- Upright of a lifting hook under a transporter's beam.
- Datum: underside of the beam, a flange 140 mm wide and 10 mm thick, to which it is welded.
- At its foot it meets a level arm pointing outward: tube 100 mm wide, 50 mm high, 6 mm wall, centre line 165 mm below the datum. A gusset supports the inner side.
- Load on the arm acts 115 mm outward of the shank's centre line: 2.5 kN in normal work, 15 kN if a bar snags on one hook.
- A plastic liner, 5 mm thick, protects the outer side. Its two M6 countersunk screws sit 30 and 85 mm below the datum.
- Drips of acid and alkali run down it, so it may hold no open pocket.
- Make 40 a year.

The load hangs to one side, so the shank bends more than it stretches: 15 kN × 115 mm = 1.7 kN m in a snag. I use the arm's own section, 100 × 50 × 6 mm tube in S235, with the 100 mm side along the line. Pull and bending together give about 88 MPa at the liner's screw holes in a snag and 15 MPa in normal work, with no help from the gusset.

Using the same section lets both tubes meet in a 45° mitre. The walls line up all round and the joint closes both tubes, so no liquid collects inside. The mitre makes the shank 190 mm long on its inner side and 140 mm on its outer side. The top is cut square and is closed by the beam.

The liner's two M6 holes are tapped straight through the 6 mm outer wall, so their screws go in with thread locker, which also seals the threads against the drips. The tube is sawn, drilled and painted after welding.

The model, in CadQuery:

```python
"""Hook shank.

The origin is where its centre line meets the arm's, 165 below the underside of the beam;
x points outward, y along the line, z up. BEAM_FOOT and HOOK_Z are the heights of the beam's
underside and the arm's centre line, from the underside of the transporter's girders.
"""

import cadquery as cq

BEAM_FOOT = -1695
HOOK_Z = -1860
HOOK_W = 100
HOOK_H = 50
HOOK_WALL = 6
SHANK_LINER_RISE = 95
SHANK_LINER_SCREWS = (-15, 40)


def tube(plane, w, h, wall, length):
    """EN 10219 hollow section."""
    outer = plane.rect(w, h).extrude(length).edges("|Z").fillet(2 * wall)
    inner = plane.rect(w - 2 * wall, h - 2 * wall).extrude(length).edges("|Z").fillet(wall)
    return outer.cut(inner)


shank = tube(
    cq.Workplane("XY", origin=(0, 0, -HOOK_H)), HOOK_H, HOOK_W, HOOK_WALL, HOOK_H + BEAM_FOOT - HOOK_Z
)

# The foot is mitred at 45 degrees
mitre = (
    cq.Workplane("XZ")
    .polyline([(-HOOK_H, -HOOK_H), (HOOK_H, -HOOK_H), (HOOK_H, HOOK_H)])
    .close()
    .extrude(HOOK_W, both=True)
)

screws = (
    cq.Workplane("YZ", origin=(HOOK_H / 2, 0, SHANK_LINER_RISE))
    .pushPoints([(0, z) for z in SHANK_LINER_SCREWS])
    .circle(6 / 2)
    .extrude(10, both=True)
)

result = shank.cut(mitre).cut(screws)
```
